- One of two hinged blades on a small drone's rotor, which turns anticlockwise seen from above.
- Datum: the motor bell's flat top; the blade's pivot is 5.5 mm from the motor's axis.
- Pivot post: 3.0 mm across and 3.95 mm tall. An M2 screw seats on it, with a head 4.2 mm across and 1.05 mm high. An equal post for the partner blade stands 11 mm away.
- The blade swings freely to stow beside its partner; spin must pull it straight.
- Each blade lifts 0.39 N at 7,600 rpm.
- Room: within 65 mm of the motor's axis. When stowed, another arm passes 5.5 mm above the bell's top.
- It hits grass, walls and fingers, and owners replace it with a screwdriver.
- 800,000 a year, four per drone.

Blades hit things, so I choose PA6, which bends where a stiffer plastic would snap. Injection moulding gives the twisted section in one shot; the tool parts along the camber line and is gated at the hub.

The blade reaches 56.5 mm from its pivot, a rotor radius of 62 mm. It is widest, 15.4 mm, about halfway out. Pitch falls from about 20° there to 14° at the tip, where the air meets it faster. Thickness falls from 1.9 mm at the root to 0.7 mm, which keeps mass near the hub.

At an estimated 0.8 g centred 28 mm out, spin pulls with 0.0008 x 796² x 0.028 = 14 N. That dwarfs the lift and straightens the blade.

The hub is 6.6 mm across with a 3.2 mm bore. Its recess takes the screw head at 3.85 mm, so the screw tightens on the post and leaves the hub 0.15 mm of end play. The hub tops out at 5.1 mm, below the passing arm.

The model, in build123d:

```python
"""Anticlockwise blade."""

import math
from functools import cache
from build123d import *

BLADE_ROWS = [
    (1.5, 2.2, -2.2, 3.9, 2.8, 1.9),
    (4.5, 3.0, -2.9, 4.1, 2.4, 1.6),
    (10.5, 5.6, -5.4, 4.5, 0.9, 1.3),
    (17, 6.8, -7.9, 4.6, -0.5, 1.2),
    (26, 6.4, -9.0, 4.6, -1.1, 1.1),
    (37, 5.0, -8.5, 4.5, -0.3, 1.0),
    (47, 3.5, -6.9, 4.3, 1.0, 0.9),
    (54, 2.3, -4.9, 4.1, 2.2, 0.8),
    (56.5, 1.6, -3.6, 4.0, 2.7, 0.7),
]
BLADE_CAMBER, BLADE_LAND = 0.06, 0.5  # edge land
BLADE_HUB = dict(d=6.6, low=0.05, top=5.1, bore=3.2, seat=3.85, recess=4.6, waist=3.3)


def tan(degrees):
    return math.tan(math.radians(degrees))


def post(at, d, start, end, draft=0, plane=Plane.XY):
    """A round pin, d across at start; it narrows by draft on the way to end."""
    foot = Plane(plane.from_local_coords((*at, start)), x_dir=plane.x_dir, z_dir=plane.z_dir * math.copysign(1, end - start))
    length = abs(end - start)
    return Solid.make_cone(d / 2, d / 2 - length * tan(draft), length, foot) if draft else Solid.make_cylinder(d / 2, length, foot)


def even(rows, count):
    """Rows at even steps, on curves through the given ones that never overshoot them."""
    steps = [b[0] - a[0] for a, b in zip(rows, rows[1:])]
    rates = [[(v - u) / h for u, v in zip(a, b)] for a, b, h in zip(rows, rows[1:], steps)]
    slopes = [rates[0], *([2 * p * q / (p + q) if p * q > 0 else 0 for p, q in zip(a, b)] for a, b in zip(rates, rates[1:])), rates[-1]]
    out = []
    for i in range(count):
        s, k = i * sum(steps) / (count - 1), 0
        while k < len(steps) - 1 and s > steps[k]:
            s, k = s - steps[k], k + 1
        t, h = s / steps[k], steps[k]
        out.append([(1 + 2 * t) * (1 - t) ** 2 * a + t * (1 - t) ** 2 * h * p + t * t * (3 - 2 * t) * b + t * t * (t - 1) * h * q for a, b, p, q in zip(rows[k], rows[k + 1], slopes[k], slopes[k + 1])])
    return out


def blade_lines(row, steps=8):
    """The camber line of one section, from the leading edge, and its half thickness."""
    x, lead, trail, high, low, thick = row
    shares = [(1 - math.cos(math.pi * k / steps)) / 2 for k in range(steps + 1)]
    line = [Vector(x, lead + (trail - lead) * s, high + (low - high) * s + 4 * BLADE_CAMBER * (lead - trail) * s * (1 - s)) for s in shares]
    return line, [Vector(0, 0, (BLADE_LAND + (thick - BLADE_LAND) * math.sin(math.pi * s ** 0.7) ** 0.8 * (0 < s < 1)) / 2) for s in shares]


def blade_rows():
    return even(BLADE_ROWS, 24)


@cache
def make_anticlockwise_blade():
    h, sections = BLADE_HUB, []
    for row in blade_rows():
        line, half = blade_lines(row)
        upper, lower = ([p + t * way for p, t in zip(line, half)] for way in (1, -1))
        skins = [Edge.make_spline(side, parameters=list(range(len(side)))) for side in (upper, lower[::-1])]
        sections.append(Wire([skins[0], Edge.make_line(upper[-1], lower[-1]), skins[1], Edge.make_line(lower[0], upper[0])]))
    with BuildPart() as blade:
        with BuildSketch(Plane.XZ):
            Polygon((0, h["low"]), (h["d"] / 2 - 0.1, h["low"]), (h["d"] / 2, h["waist"]), (h["d"] / 2 - 0.03, h["top"] - 0.3), (h["d"] / 2 - 0.3, h["top"]), (0, h["top"]), align=None)
        revolve(axis=Axis.Z)
        add(Solid.make_loft(sections))
        add(post((0, 0), h["bore"], -1, 6) + post((0, 0), h["recess"], h["seat"], 6) + post((0, 0), h["bore"] + 0.6, h["low"], h["low"] + 0.4, 45), mode=Mode.SUBTRACT)
    return blade.part


result = make_anticlockwise_blade()
```
